A cylindrical sensor with an M12 x 1 male thread is held in a sheet-metal bracket by two equal nuts, one on each side. This brief covers that nut.

- It runs on over the sensor's face, which is 10.8 mm across.
- The bracket hole measures 12.2 to 12.7 mm, and the nut bears directly on the bracket round it.
- The fitter turns it with a 17 mm spanner, up to 10 N m. That gives a clamp of 3.5 kN.
- The thread stays dry and must not seize, in coolant and at -25 to +70 °C.
- Each nut may take up to 4 mm of the thread's length, since the rest is needed for setting.
- 200,000 are needed a year.

At 200,000 a year, cold heading from C260 wire wastes little brass; the blank is then pierced, bored and tapped. Nickel plating keeps the dry thread from seizing.

The hexagon is 17 mm across flats and 2.8 mm high. Its corners are rounded to 18.8 mm, because metal doesn't fill sharp corners easily in heading.

A round collar, 15.5 mm across, stands 0.7 mm proud and meets the bracket, so the corners don't scrape it. With its 0.4 mm edge radius the flat is 14.7 mm across. Round a 12.7 mm hole that leaves 43 mm², or 81 MPa under 3.5 kN.

Collar and hexagon together give 3.5 mm of thread. Counting half of the cylinder at the pitch diameter as metal, 3,500 / (π x 11.35 x 3.5 x 0.5) = 56 MPa of shear, which brass carries easily.

The model, in build123d:

```python
"""Lock nut."""

from build123d import *

THREAD_D = 12
NUT_AF, NUT_CORNERS, NUT_HEX, NUT_T = 17, 18.8, 2.8, 3.5
COLLAR_D, COLLAR_R = 15.5, 0.4
BASE = (Align.CENTER, Align.CENTER, Align.MIN)

with BuildPart() as nut:
    with BuildSketch():
        RegularPolygon(NUT_AF / 2, 6, major_radius=False)
        Circle(NUT_CORNERS / 2, mode=Mode.INTERSECT)
    extrude(amount=NUT_HEX)
    Cylinder(COLLAR_D / 2, NUT_T, align=BASE)  # bears on the bracket
    fillet(nut.edges().sort_by(Axis.Z)[-1], COLLAR_R)
    Hole(THREAD_D / 2)

result = nut.part
```
